The cover closes a pool robot's watertight motor box and holds two pump motors upright inside the ring-shaped filter. Depth 7 m (0.069 MPa), chlorinated water, 1,500 a year.

Millimetres: x across, y forward, z above the pool floor.

- Box: rim at z 118.1 with a sealing cord. Screw posts: y −107.5 at x ±42, ±88, ±135; y 111.5 at x 0, ±68, ±135; x ±161.5 at y −75, ±25, 90. Pegs 5 across: (−102, −107.5), (102, 111.5).
- Pump motors: 57 across, 85 long, at y −54 and 22, front faces at z 227.5. Pilots 22 × 2; four M4 threads on radius 19. Shafts 8, each with two 8 × 16 × 5 seals.
- Canister: lifts off over the cover; 170 hole at z 135, centred on y −16.
- Drain lip: rubber ring, same centre. Its foot, bore 179.2, sits below z 130; its lip flares to 224 across and up to the canister's floor at z 135.
- Pump shroud: screws at x ±44, y −38 and 6, z 250.

Pumps inside the filter call for a tower on a flat cover. I mould both as one piece in PBT-GF30, which is stiff and takes up little water, so there is no joint between them to seal.

The tower is 150 mm across at its roof and 154 at its foot. It clears the canister's hole by 8 mm and leaves 4 mm beside the motors. Its wall is 4.5 mm. At 7 m a plain clamped roof sees 0.75 × 0.069 × 70.5²/4.5² = 13 MPa at its edge.

Each motor is centred in a 22.2 mm recess and screwed hard against the roof. A shallow recess round each screw takes an O-ring. The two shaft seals sit one above the other in an 11 mm deep bore on top, where they can be pressed in from outside.

One peg enters a round hole and the other a slot, so box and cover may shrink differently. Ribs under the flat part brace it against the tower.

The model, in FreeCAD:

```python
"""Box cover. Each pump motor is centred by its pilot and screwed hard against the roof; an O-ring in a recess seals each screw's hole."""

import math
import FreeCAD as App
import Part
from FreeCAD import Vector

DRAFT = 1
BOSS, PILOT, CLEAR = 8.6, 3.3, 4.6  # for 4.2 mm thread-forming screws
FILTER_Y = -16
PUMP_PITCH = 76
BOX_HALF = 152
BOX_YS = (-98, 102)
BOX_WALL = 4.5
BOX_LID_Z = 118.1
BOX_SCREWS = [(x, -107.5) for x in (-135, -88, -42, 42, 88, 135)]  # the rear row leaves room for the drain lip's seat
BOX_SCREWS += [(x, 111.5) for x in (-135, -68, 0, 68, 135)] + [(x, y) for x in (-161.5, 161.5) for y in (-75, -25, 25, 90)]
PUMP_SEAL_D = 16
BOX_PEGS, PEG_HOLE, PEG_SLOT = [(-102, -107.5), (102, 111.5)], 5.1, 6.7
TOWER_R, TOWER_Z = 75, 232
PUMP_SCREW_R = 19
PUMP_PILOT, PUMP_RING_SEAT = (22, 2), (9, 1.15)
SEAT_R = 90
SEAT_Z = 130
SHROUD_Z = 250
GRILLE_SCREWS = [(x, y) for x in (-44, 44) for y in (-22, 22)]


def slope(degrees):
    return math.tan(math.radians(degrees))


def polar(radius, degrees):
    return radius * math.cos(math.radians(degrees)), radius * math.sin(math.radians(degrees))


def turned(profile, at=(0, 0)):
    """A profile of corners (r, z) revolved about a vertical axis."""
    points = [Vector(r, 0, z) for r, z in profile]
    face = Part.Face(Part.makePolygon(points + points[:1]))
    return face.revolve(Vector(0, 0, 0), Vector(0, 0, 1), 360).translated(Vector(at[0], at[1], 0))


def post(d, z0, z1, at=(0, 0), draft=0.0):
    """A round boss or hole: d across at z0, narrowing by draft toward z1."""
    return turned([(0, z0), (d / 2, z0), (d / 2 - abs(z1 - z0) * slope(draft), z1), (0, z1)], at)


def pilot(mouth, floor, at=(0, 0), d=PILOT):
    """The cored hole of a thread-forming screw."""
    return post(d + 0.05, mouth, floor, at, 0.55)


def rib(a, b, tip, root, width=2.0):
    """A rib from a to b, width thick at its tip and thicker toward its root."""
    along = Vector(b[0] - a[0], b[1] - a[1], 0)
    along.normalize()
    across = Vector(-along.y, along.x, 0)
    sections = []
    for z, grow in ((tip, 0), (root, abs(root - tip) * slope(0.6))):
        start = Vector(a[0], a[1], z) - along * grow
        end = Vector(b[0], b[1], z) + along * grow
        side = across * (width / 2 + grow)
        sections.append(Part.makePolygon([start - side, end - side, end + side, start + side, start - side]))
    return Part.makeLoft(sections, True, True)


def seat(d, floor, mouth, at=(0, 0), lead=0.6):
    """A bore with a lead-in at its mouth."""
    way = math.copysign(1, mouth - floor)
    return turned([(0, floor), (d / 2, floor), (d / 2, mouth - way * lead), (d / 2 + lead * slope(30), mouth), (0, mouth)], at)


def mirrored(shapes):
    """The shapes and their mirror images on the other side of the robot."""
    return shapes + [shape.mirror(Vector(0, 0, 0), Vector(1, 0, 0)) for shape in shapes]


def box_edge(z, inset=0.0):
    """The box's outline at height z, moved in by inset."""
    x, y0, y1 = BOX_HALF - 12, BOX_YS[0] + 12, BOX_YS[1] - 12
    arcs = []
    for u, v, angle in ((x, y1, 0), (-x, y1, 90), (-x, y0, 180), (x, y0, 270)):
        arcs.append([Vector(u, v, z) + Vector(*polar(12 - inset, angle + turn), 0) for turn in (0, 45, 90)])
    edges = []
    for arc, following in zip(arcs, arcs[1:] + arcs[:1]):
        edges.append(Part.Arc(*arc).toShape())
        edges.append(Part.LineSegment(arc[2], following[0]).toShape())
    return Part.Wire(edges)


PUMPS = [(0, FILTER_Y + end * PUMP_PITCH / 2) for end in (-1, 1)]
PUMP_BOLTS = [polar(PUMP_SCREW_R, a) for a in range(45, 360, 90)]
SHROUD_SCREWS = [(x, FILTER_Y + y) for x, y in GRILLE_SCREWS]


def tower(inset=0.0):
    height = TOWER_Z - inset - BOX_LID_Z
    cone = Part.makeCone(TOWER_R + 2 - inset, TOWER_R - inset, height, Vector(0, FILTER_Y, BOX_LID_Z))
    rim = [e for e in cone.Edges if e.BoundBox.ZMin > TOWER_Z - inset - 0.01]
    return cone.makeFillet(6 - inset, rim)


def slot_outline(z, grow=0.0):
    u, r = (PEG_SLOT - PEG_HOLE) / 2, PEG_HOLE / 2 + grow
    return Part.Wire([
        Part.LineSegment(Vector(-u, -r, z), Vector(u, -r, z)).toShape(),
        Part.Arc(Vector(u, -r, z), Vector(u + r, 0, z), Vector(u, r, z)).toShape(),
        Part.LineSegment(Vector(u, r, z), Vector(-u, r, z)).toShape(),
        Part.Arc(Vector(-u, r, z), Vector(-u - r, 0, z), Vector(-u, -r, z)).toShape(),
    ])


def peg_slot(floor, mouth, lead=0.6):
    """The second peg stands in a slot that points at the first, so that box and cover may shrink differently."""
    first, second = [Vector(x, y, 0) for x, y in BOX_PEGS]
    slot = Part.Face(slot_outline(mouth + lead)).extrude(Vector(0, 0, floor - mouth - lead))
    lead_in = Part.makeLoft([slot_outline(mouth, lead * slope(30)), slot_outline(mouth + lead)], True, True)
    along = App.Placement(second, App.Rotation(Vector(1, 0, 0), second - first))
    return slot.fuse(lead_in).transformed(along.toMatrix())


top, middle, roof = BOX_LID_Z + BOX_WALL, (0, FILTER_Y), TOWER_Z - BOX_WALL
bolts = [(u, y + v) for _, y in PUMPS for u, v in PUMP_BOLTS]

lid = Part.makeLoft([box_edge(BOX_LID_Z, -15), box_edge(top, -15 + BOX_WALL * slope(DRAFT))], True, True)
cover = lid.fuse(tower()).removeSplitter()
cover = cover.fuse(turned([(SEAT_R - 3.2, top), (SEAT_R, top), (SEAT_R - 0.1, SEAT_Z - 0.8), (SEAT_R - 0.7, SEAT_Z), (SEAT_R - 3, SEAT_Z)], middle))  # seat of the drain lip
cover = cover.multiFuse(mirrored([rib((math.sqrt((TOWER_R - 1)**2 - y * y), FILTER_Y + y), (144, FILTER_Y + 1.5 * y), BOX_LID_Z - 9, BOX_LID_Z + 1, 2.4) for y in (-48, -16, 16, 48)]))
cover = cover.multiFuse([post(23, TOWER_Z + 11, TOWER_Z - 1, at, -DRAFT) for at in PUMPS] + [post(BOSS, SHROUD_Z, TOWER_Z - 1, at, -DRAFT) for at in SHROUD_SCREWS])
cover = cover.removeSplitter()
cover = cover.cut(tower(BOX_WALL))
for at in PUMPS:
    cover = cover.cut(seat(PUMP_SEAL_D, TOWER_Z, TOWER_Z + 11, at, 1))
    cover = cover.cut(post(10, roof, TOWER_Z, at))
    cover = cover.cut(seat(PUMP_PILOT[0] + 0.2, roof + PUMP_PILOT[1] + 0.2, roof, at, 0.4))
cover = cover.cut([post(4.5, roof, TOWER_Z + 1, at) for at in bolts])
cover = cover.cut([post(PUMP_RING_SEAT[0], roof, roof + PUMP_RING_SEAT[1], at) for at in bolts])
cover = cover.cut([pilot(SHROUD_Z, TOWER_Z - 0.2, at) for at in SHROUD_SCREWS] + [post(CLEAR + 0.4, BOX_LID_Z, top, at) for at in BOX_SCREWS])
cover = cover.cut([seat(PEG_HOLE, top, BOX_LID_Z, BOX_PEGS[0]), peg_slot(top, BOX_LID_Z)])

result = cover.removeSplitter()
Part.show(result)
```
